Guests see this cover: one half of a robot forearm's smooth white skin, on the +z side.

Datum: elbow axis, x to the wrist at 300 mm, z = 0 at the seam.

- Frame face at z = 28, with M4 threads at (77, 61), (74, 13) and (253, −1).
- The upper arm ends in a dome, R86 and 49 mm to each side. It comes out from under this skin as the links fold, and at 35° between them the skin must still reach its edge, which then lies 140° round from x.
- A drum on the upper arm, R49, reaches z = 44.5, and 46.5 near its eye.
- A liner reaching z = 7.3 surrounds the cup's stalk at the wrist, and needs an open slot.
- Black discs, 66 mm at the elbow and 35 mm at the wrist, 2 mm thick, lie in the skin.
- The other half meets it at the seam, where spills must not run in.
- No load but handling and wiping. 60 a year.

At 60 a year, a double-curved skin with bosses and undercuts is a job for sintered nylon, painted afterwards. The wall is 2.5 mm. The part is drawn turned by 45°, as its length needs the build chamber's diagonal.

Round the elbow the skin sweeps into an R91 hood, which leaves about 2.5 mm over the dome. The hood ends 140° round from x, so when folded it just reaches the dome's edge, with no overlap. Inside, the skin is relieved to z = 46.25 mm for the drum's rims, as far as a lip that starts 50.5 mm ahead of the elbow axis. Raised rims form recesses for the two discs, with 0.3 mm round each.

Three 13 mm bosses stand on the frame, with the screws sunk in 9 mm pockets. The hole at (77, 61) is close; the other two are slots, 0.6 mm each way, pointing at it. Over 187 mm, a 0.3% sintering error is 0.56 mm, which they absorb.

The edge stops 0.1 mm short of the seam for paint. A tongue reaches 3 mm into the other half, so water meets a step; its raised root gives catches something to hook behind.

The part in FreeCAD (millimetres):

```python
"""Forearm shell b."""

import math
import FreeCAD as App
import Part
from FreeCAD import Vector


def polar(radius, angle, about=(0, 0)):
    return (about[0] + radius * math.cos(math.radians(angle)), about[1] + radius * math.sin(math.radians(angle)))


FORE_LENGTH = 300
WRIST = (FORE_LENGTH, 0)
ELBOW_RANGE = (35, 150)  # between the links
WALL = 2.5
SEAM = 0.1  # each half shell stops this short of the middle, for its paint
ELBOW_DISC_D = 66
WRIST_DISC_D = 35
ELBOW_SEAT = 57.5
WRIST_SEAT = 47.5
DOME_EDGE = -5
FORE_ROWS = [
    (0, -40, 91, 0, 54, 4, 3.2),
    (30, -22, 91, 16, 53.5, 4, 3.3),
    (65, -4, 89, 34, 51, 3.8, 3.4),
    (110, 4, 83, 43, 46, 3, 3.5),
    (160, 2, 75, 41, 42.5, 2.7, 3.5),
    (205, -9, 66, 31, 41, 2.7, 3.5),
    (240, -26, 59, 18, 42, 2.9, 3.5),
    (270, -42, 56, 7, 44, 3.3, 3.6),
    (295, -49, 62, 3, 46, 3.8, 4.2),
    (314, -51, 68, 2, 46.5, 4.2, 4.6),
    (330, -51, 62, 1, 46.5, 4.6, 4.6),
    (346, -47, 49, 0, 45.5, 4.6, 4.2),
    (358, -33, 33, -1, 42, 3.6, 3.5),
    (365, -19, 16, -2, 29, 2.6, 2.6),
    (367, -5, 1, -2, 5, 2.2, 2.2),
]
HOOD_EDGE = DOME_EDGE + 180 - ELBOW_RANGE[0]  # it reaches the dome even with the elbow folded
FORE_THROAT = [(72, -60), (64, -2), (40, 1), (25, 36), (-20, 36), (-20, -60)]
FORE_SCREWS = {(77, 61): 20, (74, 13): 16, (253, -1): 12}
ELBOW_BOSS = (50, 50.5, 61)  # radius, underside, top
WRIST_BOSS = (35, 42, 51)
WRIST_SLOT, WRIST_POCKET = 15, [(0, 0, 17), (0, -70, 3), (85, -70, 3), (85, 81, 3), (3, 44, 9)]  # width, and outline about the wrist
LINER_WALL = 1.3
LINER_PLAY = 0.2
DRUM_HALF = 44.5
FORE_LIP = [(50.5, 1.6), (50.5, -20), (70, -20), (70, -0.8)]
DRUM_WAY = (2 * FORE_LIP[0][0], 20, 2 * DRUM_HALF + 3.5)  # room for the drum's rims under the forearm's skin, as far as the lip
POCKET_D, POCKET_ROUND, BOSS_D = 9, 2, 13
CLOSE, SHELL_GIVE = 4.3, 0.6
SHELL_GRIP = 4.5  # how far a shell's screw reaches into the frame
SLANT = 45  # the long shells lie across the sintering chamber's diagonal
FORE_FACE = 28
LAP, LAP_PLAY, LAP_END, LAP_LEDGE = 3, 0.2, 1, (0.8, 2)  # depth, play across and at its ends; how far the tongue stands proud inside, and its root's length
FORE_LAPS = [((319, 68), (-57, 71)), ((72, -3), (287, -49))]  # ends of each lap going anticlockwise
FORE_CORNERS = [(0, 91), (291, -48)]  # the skin's corners at the hood's root and at the wrist pocket, where the seam's points start

ORIGIN, UP = Vector(0, 0, 0), Vector(0, 0, 1)


def spline(points, **options):
    curve = Part.BSplineCurve()
    curve.interpolate(Points=points, **options)
    return curve


def around(circles):
    """The outline that runs anticlockwise round circles (x, y, r) and along their tangents."""
    spans = []
    for (xa, ya, ra), (xb, yb, rb) in zip(circles, circles[1:] + circles[:1]):
        side = math.degrees(math.atan2(yb - ya, xb - xa) - math.acos((ra - rb) / math.hypot(xb - xa, yb - ya)))
        spans.append((side, Vector(*polar(ra, side, (xa, ya))), Vector(*polar(rb, side, (xb, yb)))))
    edges = []
    for (x, y, r), (side, start, end), (next_side, onward, _) in zip(circles[1:] + circles[:1], spans, spans[1:] + spans[:1]):
        middle = Vector(*polar(r, side + (next_side - side) % 360 / 2, (x, y)))
        edges += [Part.makeLine(start, end), Part.Arc(end, middle, onward).toShape()]
    return Part.Face(Part.Wire(edges))


def polygon(points):
    return Part.Face(Part.makePolygon([Vector(x, y) for x, y in points + points[:1]]))


def even(rows, count):
    """Rows at even steps on smooth curves through the given ones."""
    run = [0.0]
    for a, b in zip(rows, rows[1:]):
        run.append(run[-1] + math.hypot(b[0] - a[0], max(abs(b[k] - a[k]) for k in (1, 2, 4))))
    curves = [spline([Vector(s, v) for s, v in zip(run, column)], Parameters=run) for column in zip(*rows)]
    return [[curve.value(run[-1] * k / (count - 1)).y for curve in curves] for k in range(count)]


def section(x, y0, y1, crown, half, n0, n1, steps=8):
    """Points of half a section across X: from edge y0 over the crown to edge y1."""
    quarters = []
    for edge, n in ((y0, n0), (y1, n1)):
        rays = [polar(1, k / 2) for k in range(181)]
        fine = [Vector(x, crown, 0) + Vector(0, (edge - crown) * c, half * s) * (c**n + s**n) ** (-1 / n) for c, s in rays]
        run = [0.0]
        for a, b in zip(fine, fine[1:]):
            run.append(run[-1] + (b - a).Length)
        quarter = []
        for k in range(steps + 1):
            s = run[-1] * k / steps
            i = max(j for j in range(180) if run[j] <= s)
            quarter.append(fine[i] + (fine[i + 1] - fine[i]) * ((s - run[i]) / (run[i + 1] - run[i])))
        quarters.append(quarter)
    return quarters[0] + quarters[1][-2::-1]


def body(rows, wall=0, count=40):
    """The +Z half of a smooth body and a little more, lofted through the rows; with a wall, the room inside it."""
    grid, rims = [section(*row) for row in even(rows, count)], []
    for i, row in enumerate(grid):
        before, after, points = grid[max(i - 1, 0)], grid[min(i + 1, count - 1)], []
        for j, point in enumerate(row):
            across = row[j + 1] - row[j - 1] if 0 < j < len(row) - 1 else Vector(0, 0, -1 if j else 1)
            points.append(point - (after[j] - before[j]).cross(across).normalize() * wall)
        if i in (0, count - 1):  # a narrow end is closed by the wall, a wide one stays open
            closed = (row[-1] - row[0]).Length < 20
            x = row[0].x + ((-wall if i else wall) if closed else 0)
            points = [Vector(x, p.y, p.z) for p in points]
        beyond = [Vector(p.x, p.y, -p.z) for p in points]
        points = beyond[3:0:-1] + points + beyond[-2:-5:-1]
        arch = spline(points, Parameters=[float(k) for k in range(len(points))]).toShape()
        keel = beyond[len(row) // 2]
        rims.append(Part.Wire([arch, Part.makeLine(points[-1], keel), Part.makeLine(keel, points[0])]))
    return Part.makeLoft(rims, True, False, False, 8)


def pockets(shell, screws, face):
    """A hole or slot, and a pocket with a rounded mouth, for each screw."""
    datum, *others = screws
    floors = {spot: face + length - SHELL_GRIP for spot, length in screws.items()}
    shell = shell.cut([Part.makeCylinder(POCKET_D / 2, 130 - floor, Vector(*spot, floor)) for spot, floor in floors.items()])
    openings = [Part.makeCylinder(CLOSE / 2, 130, Vector(*datum, face))]
    for spot in others:
        angle = math.degrees(math.atan2(spot[1] - datum[1], spot[0] - datum[0]))
        slot = around([(*polar(give, angle, spot), CLOSE / 2) for give in (-SHELL_GIVE, SHELL_GIVE)])
        openings.append(slot.translated(Vector(0, 0, face)).extrude(Vector(0, 0, 130)))
    shell = shell.cut(openings)
    for (x, y), floor in floors.items():
        wall = next(
            f for f in shell.Faces
            if isinstance(f.Surface, Part.Cylinder)
            and abs(f.Surface.Radius - POCKET_D / 2) < 1e-6
            and math.hypot(f.Surface.Center.x - x, f.Surface.Center.y - y) < 0.01
        )
        shell = shell.makeFillet(POCKET_ROUND, [e for e in wall.Edges if e.BoundBox.ZMin > floor + 1])
    return shell


def seam_rim(outline, corner):
    """Points a millimetre apart, anticlockwise round an outline from its corner."""
    step = outline.Length / round(outline.Length)
    rim, place, ahead, edges = [], corner, 0.0, list(outline.Edges)
    while edges:
        nearest = min(range(len(edges)), key=lambda k: min((v.Point - place).Length for v in edges[k].Vertexes))
        edge = edges.pop(nearest)
        curve, (first, last) = edge.Curve, edge.ParameterRange
        if (curve.value(last) - place).Length < (curve.value(first) - place).Length:
            first, last = last, first
        way = 1 if last > first else -1
        while ahead < edge.Length - 1e-4:
            p = curve.value(curve.parameterAtDistance(way * ahead, first)) if ahead > 1e-6 else curve.value(first)
            rim.append(Vector(p.x, p.y, 0))
            ahead += step
        ahead -= edge.Length
        place = curve.value(last)
    return rim if sum(a.cross(b).z for a, b in zip(rim, rim[1:] + rim[:1])) > 0 else rim[::-1]


def seam_rims(half, corners):
    """The points round each face that a half turns to its mate."""
    rims = []
    for face in half.Faces:
        if face.CenterOfMass.z > 2 * SEAM:
            continue
        outline = face.OuterWire
        spots = [v.Point for v in outline.Vertexes]
        corner = min(spots, key=lambda p: min(math.hypot(p.x - x, p.y - y) for x, y in corners))
        rims.append(seam_rim(outline, corner))
    return rims


def seam_edge(rims, *ends):
    """Each point of the skin's edge from one end to the other, with the way inward."""
    ends = [Vector(*end) for end in ends]
    rim = min(rims, key=lambda points: min((p - ends[0]).Length for p in points))
    count = len(rim)
    first, final = (min(range(count), key=lambda k: (rim[k] - end).Length) for end in ends)
    steps = [k % count for k in range(first, first + (final - first) % count + 1)]
    return [(rim[k], UP.cross(rim[(k + 1) % count] - rim[k - 1]).normalize()) for k in steps]


def seam_strip(edge, depths):
    """A strip along the seam, between two depths under the skin."""
    near, far = ([place + inward * depth for place, inward in edge[:-2:4] + edge[-1:]] for depth in depths)
    return Part.Face(Part.Wire([
        spline(near).toShape(),
        Part.makeLine(near[-1], far[-1]),
        spline(far[::-1]).toShape(),
        Part.makeLine(far[0], near[0]),
    ]))


def tongued(half, laps, corners):
    proud, root = LAP_LEDGE
    shell, rims = half, seam_rims(half, corners)
    for ends in laps:
        edge = seam_edge(rims, *ends)[LAP_END:-LAP_END]
        strip = seam_strip(edge, (WALL / 2 + LAP_PLAY, WALL + proud)).translated(Vector(0, 0, root))
        shell = shell.fuse(strip.extrude(Vector(0, 0, -LAP - root)))
    return shell.removeSplitter()


def bead(foot, top, disc_d, seat, under, flare):
    """Half the section of the raised rim round a disc: it rises from foot (radius, z) toward flare."""
    inner = disc_d / 2 + 0.3
    start, crest, brink = Vector(foot[0], 0, foot[1]), Vector(inner + 3, 0, top), Vector(inner, 0, top - 1.2)
    rise = spline([start, crest], InitialTangent=Vector(flare[0], 0, flare[1]), FinalTangent=Vector(-1, 0, 0))
    radius = (3**2 + 1.2**2) / (2 * 1.2)
    turn = math.asin(3 / radius) / 2
    middle = crest + Vector(-radius * math.sin(turn), 0, radius * (math.cos(turn) - 1))
    rest = Part.makePolygon([brink, Vector(inner, 0, seat), Vector(0, 0, seat), Vector(0, 0, under), start])
    return Part.Face(Part.Wire([rise.toShape(), Part.Arc(crest, middle, brink).toShape(), *rest.Edges]))


def wrist_pocket(grow=0):
    return around([(FORE_LENGTH + x, y, r + grow) for x, y, r in WRIST_POCKET])


def forearm_half():
    shell = body(FORE_ROWS).common(Part.makeBox(600, 400, 200, Vector(-100, -200, SEAM)))
    radius, under, top = WRIST_BOSS
    rim = bead((radius, under), top, WRIST_DISC_D, WRIST_SEAT, under, (-1, 0.35))
    shell = shell.fuse(rim.translated(Vector(*WRIST)).revolve(Vector(*WRIST), UP, 360))

    room = body(FORE_ROWS, WALL)
    room = room.cut([Part.makeCylinder(BOSS_D / 2, 130 - FORE_FACE, Vector(x, y, FORE_FACE)) for x, y in FORE_SCREWS])
    room = room.cut(polygon(FORE_LIP).extrude(Vector(0, 0, 80)))
    shell = shell.cut(room)

    shell = shell.cut(polygon(FORE_THROAT).extrude(Vector(0, 0, 80)))
    shell = shell.cut(Part.makeBox(*DRUM_WAY, Vector(*DRUM_WAY) * -0.5))
    hood = min(shell.Faces, key=lambda f: f.CenterOfMass.x).revolve(ORIGIN, UP, HOOD_EDGE - 90)
    shell = shell.fuse(hood).removeSplitter()

    radius, under, top = ELBOW_BOSS
    rim = bead((radius, under), top, ELBOW_DISC_D, ELBOW_SEAT, under, (-1, 1.2))
    shell = shell.fuse(rim.rotated(ORIGIN, UP, 250).revolve(ORIGIN, UP, 360)).removeSplitter()

    shell = shell.cut(wrist_pocket(LINER_WALL + LINER_PLAY).extrude(Vector(0, 0, WRIST_SLOT / 2)))
    return pockets(shell, FORE_SCREWS, FORE_FACE)


result = tongued(forearm_half(), FORE_LAPS, FORE_CORNERS).rotated(ORIGIN, UP, SLANT)
Part.show(result)
```
